The plate closes the door side of a lock's cylinder unit and centres the unit in the door. Sizes run from the door's face (z = 0, outward positive) and the unit's axis.

- Door: 54 mm bore.
- Collar: 60.8 mm inside diameter. Its lip, 0.61 mm thick, is rolled in under this plate to 58.4 mm diameter and lies on the door. Its wall starts to lean inward at z = 2.1 mm.
- Liner: a ring 57.4 mm in mean diameter and 0.9 mm wide stands on the plate and presses with 3.75 kN.
- Cylinder: passes through, reaching 14.8 mm from the axis.
- Room: up to 5 mm into the bore.
- Damp air, no sealing.
- Yearly need: 400,000.

One pressing can close the unit, locate it and pass on the clamping load. It is DC01 sheet, 0.76 mm thick, blanked, pressed, pierced and zinc plated.

The flat lies on the collar's rolled lip. A rim turned up to z = 2.1 butts where the collar's wall begins to lean in, so the plate is held from both sides. The middle of the liner's ring lands only 0.5 mm inside the lip's edge, which keeps the bending lever short.

A ring-shaped bead reaches 1.6 mm into the bore. It is 52.8 mm across at the door's face, so the unit can sit at most 0.6 mm off centre. Its walls slope, so the punch forms them without tearing and the bead leads itself into the bore.

The 31 mm opening clears the cylinder by 0.7 mm. It also has three round ears, and the flat has three shallow dimples.

The model, in FreeCAD:

```python
"""Backing plate."""

import math

import FreeCAD as App
import Part
from FreeCAD import Vector

COLLAR_R = 31
SKIRT_H = 2.5
COLLAR_T = 0.61
BACKING_T, BEAD_R0, BEAD_R1, BEAD_H = 0.76, 22, 26.4, 2.2
OPENING_R = 15.5
EAR_AT = 16
EAR_R = 2.7
DIMPLE_AT, DIMPLE_ANGLE, DIMPLE_R, DIMPLE_DEPTH = 18.6, -38, 2, 0.5


def circles(shape, *points):
    """Picks the round edges that pass through the given (r, z) points."""
    return [
        e
        for e in shape.Edges
        if isinstance(e.Curve, Part.Circle)
        and any(abs(e.Curve.Radius - r) < 1e-3 and abs(e.Curve.Center.z - z) < 1e-3 for r, z in points)
    ]


def polar(radius, start, z):
    """Three points evenly spaced around the Z axis."""
    angles = [math.radians(start + 120 * i) for i in range(3)]
    return [Vector(radius * math.cos(a), radius * math.sin(a), z) for a in angles]


def opening(height):
    ears = [Part.makeCylinder(EAR_R, height, p) for p in polar(EAR_AT, 0, 0)]
    return Part.makeCylinder(OPENING_R, height).multiFuse(ears)


pierced = True

half = BACKING_T / 2
flat, rim = COLLAR_T + half, COLLAR_R - COLLAR_T - half
bead = [(BEAD_R0, flat), (BEAD_R0 + 1.8, flat - BEAD_H), (BEAD_R1 - 0.9, flat - BEAD_H), (BEAD_R1, flat)]

# the two skins of the bead, half a thickness either side of its middle line
lean0 = half * math.tan(math.atan2(BEAD_H, 1.8) / 2)
lean1 = half * math.tan(math.atan2(BEAD_H, 0.9) / 2)
leans = [lean0, lean0, -lean1, -lean1]
top = [(r + lean, z + half) for (r, z), lean in zip(bead, leans)]
bottom = [(r - lean, z - half) for (r, z), lean in zip(bead, leans)]
rim_in, rim_out = (rim - half, flat + half), (rim + half, flat - half)

# the bead centres the unit in the door's bore; the turned-up rim butts on the collar's cone
profile = (
    [(0, flat + half), *top, rim_in, (rim - half, SKIRT_H - 0.4)]
    + [(rim + half, SKIRT_H - 0.4), rim_out, *reversed(bottom), (0, flat - half)]
)
outline = Part.makePolygon([Vector(r, 0, z) for r, z in profile + profile[:1]])
plate = Part.Face(outline).revolve(Vector(0, 0, 0), Vector(0, 0, 1), 360)
plate = plate.makeFillet(1.1 + half, circles(plate, top[0], bottom[1], bottom[2], top[3]))
plate = plate.makeFillet(1.1 - half, circles(plate, bottom[0], top[1], top[2], bottom[3]))
plate = plate.makeFillet(BACKING_T + half, circles(plate, rim_out))
plate = plate.makeFillet(BACKING_T - half, circles(plate, rim_in))

dimples = polar(DIMPLE_AT, DIMPLE_ANGLE, COLLAR_T + DIMPLE_DEPTH - DIMPLE_R)
for p in dimples:
    plate = plate.fuse(Part.makeSphere(DIMPLE_R + BACKING_T, p, Vector(0, 0, 1), 45, 90, 360))
for p in dimples:
    plate = plate.cut(Part.makeSphere(DIMPLE_R, p))

if pierced:
    plate = plate.cut(opening(2 * flat))

result = plate.removeSplitter()
Part.show(result)
```
